A pool robot shows its state by a lit mark on its top panel, and this part carries the light there from lamps on a board inside and keeps water out with two 3 x 1.5 mm O-rings. The panel is 2.3 mm thick and can be recessed 1 mm for it; measured from the centre of a round button 33 mm across, the panel ends 33 mm ahead and about 46 mm to each side, and its face is domed, falling about 4.4 mm over that front part and 6 mm toward each side. The lamps sit 20 mm ahead and 24 mm to each side, on a board 13.4 mm below the recess's floor, with a 3.4 mm hole over each and above it an O-ring seat of 5.5 mm bore, 2.4 mm deep; depth is 5 m, and 30,000 are made a year.

The mark should be seen from the poolside and leave the button free. I make it a bow round the front of the button, 81 mm across, with a front band 8.5 mm wide and legs about 10 mm wide.

Bow and light pipes are one piece of polycarbonate, so the light crosses no joint on its way up. The mould is polished, except for the face under the bow, which is etched matt. The skin is 1.4 mm thick and follows the panel's dome. In the 1 mm recess it stands 0.4 mm proud, which lets it catch the eye from the side. Glue at the legs' ends and in the middle of the front holds it there, clear of the O-rings.

With a plain skin the bow itself hardly lights up. Light that enters a pipe's flat tip runs within 39 degrees of its axis, and a polished top lets nearly all of that straight out, so one sees two spots about 3 mm wide from above and little from the poolside. So a 90 degree cone is sunk into the skin over each pipe, about 3.5 mm across and 1.7 mm deep, to turn the light sideways, and the matt underside lets it out along the bow. The cones are painted silver, with a paint made for polycarbonate, as solvents can craze it. Some light still slips past their rims. How brightly and how evenly the bow glows must be tried on a sample with the lamps.

Two round pipes reach down to 2 mm above the board, leaving room for the lamps. They are 3 mm across just above the tip and widen upward by 0.55 degrees a side for the mould. In the O-ring's seat they are about 3.2 mm, which squeezes the 1.5 mm cord by about a fifth.

The tips can't be square: in its seat a ring's bore closes to about 2.4 mm, and a sharp 3 mm edge pushed through it can cut it. So each tip has a lead-in that starts 2.3 mm across and reaches the full width 1 mm up. It takes in up to a third less of the lamp's light than a square tip, which is the price of a whole ring.

The model, in build123d:

```python
"""Light guide. x points forward, y to the left and z up from the ground under the robot; the button's centre is at x = 103, y = 0."""

import functools
import math
from build123d import *

CROWN = [(-195, 199, 184), (-168, 210, 197), (-142, 217, 204), (-100, 225, 208), (-60, 230, 210), (-25, 232, 211), (20, 233, 209),
         (70, 233, 202), (110, 231, 183), (137, 227, 162), (155, 220, 150), (170, 208, 136), (184, 188, 116)]
CROWN_POWER = 2.6
PANEL_PROUD = 0.8
LIGHT_PIPES = [(123, 24), (123, -24)]
PIPE_D = 3
TIP_D = 2.3  # each pipe's lead-in starts this wide, to enter its O-ring without cutting it
CONE_Z = 227.75  # point of the cone over each pipe, 1.7 under the skin's top
PANEL_BOARD_Z = 212.6  # underside of the board, which is 2 thick


def slope(degrees):
    return math.tan(math.radians(degrees))


def cone(start, way, length, d, draft=0.0):
    """A pin of diameter d at its start, which narrows by the draft along its way."""
    at, end = Plane(start, z_dir=way), d / 2 - length * slope(draft)
    return Solid.make_cone(d / 2, end, length, at) if draft else Solid.make_cylinder(d / 2, length, at)


def outline(points, radius=0):
    """A flat face through corners (u, v), or (u, v, radius)."""
    face = Face(Wire.make_polygon([p[:2] for p in points]))
    for p in points:
        if r := p[2] if len(p) > 2 else radius:
            face = face.fillet_2d(r, [face.vertices().sort_by_distance((*p[:2], 0))[0]])
    return face


def along_z(face, z0, z1):
    return Solid.extrude(Plane.XY.offset(z0) * face, (0, 0, z1 - z0))


def between(rows, steps):
    """Rows of sizes with further rows between them, on smooth curves."""
    padded = [[2 * a - b for a, b in zip(rows[0], rows[1])], *rows, [2 * a - b for a, b in zip(rows[-1], rows[-2])]]
    blend = lambda a, b, c, d, t: b + t * (c - a + t * (2 * a - 5 * b + 4 * c - d + t * (3 * (b - c) + d - a))) / 2
    return [[blend(*v, i / steps) for v in zip(*padded[k:k + 4])] for k in range(len(rows) - 1) for i in range(steps)] + [list(rows[-1])]


@functools.cache
def crown(depth=0.0):
    """The solid under the robot's domed top, depth under its surface."""
    rows, wires = between(CROWN, 3), []
    height = lambda row, y: row[1] - (row[1] - row[2]) * (abs(y) / 100) ** CROWN_POWER
    for k, row in enumerate(rows):
        before, after, points = rows[max(k - 1, 0)], rows[min(k + 1, len(rows) - 1)], []
        for y in range(-120, 121, 15):
            steep = math.hypot(1, (height(after, y) - height(before, y)) / (after[0] - before[0]), height(row, y + 0.5) - height(row, y - 0.5))
            points.append(Vector(row[0], y, height(row, y) - depth * min(steep, 2)))
        base = [points[-1], Vector(row[0], 120, 0), Vector(row[0], -120, 0), points[0]]
        wires.append(Wire([Edge.make_spline(points, parameters=list(range(len(points)))), *Wire.make_polygon(base, close=False).edges()]))
    return Solid.make_loft(wires)


def post(x, y, z0, z1, d, draft=0.0):
    """An upright pin or hole of diameter d at z0, which narrows by the draft toward z1."""
    return cone((x, y, z0), (0, 0, z1 - z0), abs(z1 - z0), d, draft)


def top_skin(plan, outer, inner):
    """The layer of the crown between two depths, inside a plan."""
    return (crown(outer) & along_z(plan, 190, 250)).cut(crown(inner))


def light_outline(grow=0.0):
    g = grow
    return outline([(91 - g, -41 - g, 4.5), (128 + g, -36 - g, 18), (131.5 + g, 0, 100), (128 + g, 36 + g, 18), (91 - g, 41 + g, 4.5),
                    (91 - g, 30.5 - g, 4.5), (120 - g, 27 - g, 11), (123 - g, 0, 90), (120 - g, -27 + g, 11), (91 - g, -30.5 + g, 4.5)])


with BuildPart() as guide:
    add(top_skin(light_outline(), -PANEL_PROUD - 0.4, 0.2))  # its underside is matt, to let the light out
    add([post(*at, PANEL_BOARD_Z + 4, 240, PIPE_D, -0.55) & post(*at, PANEL_BOARD_Z + 4, 240, TIP_D, -20) & crown(-0.5) for at in LIGHT_PIPES])
    # Cones, painted silver, that turn the light sideways into the bow
    add([post(*at, CONE_Z, 240, 0, -45) for at in LIGHT_PIPES], mode=Mode.SUBTRACT)

result = guide.part
```
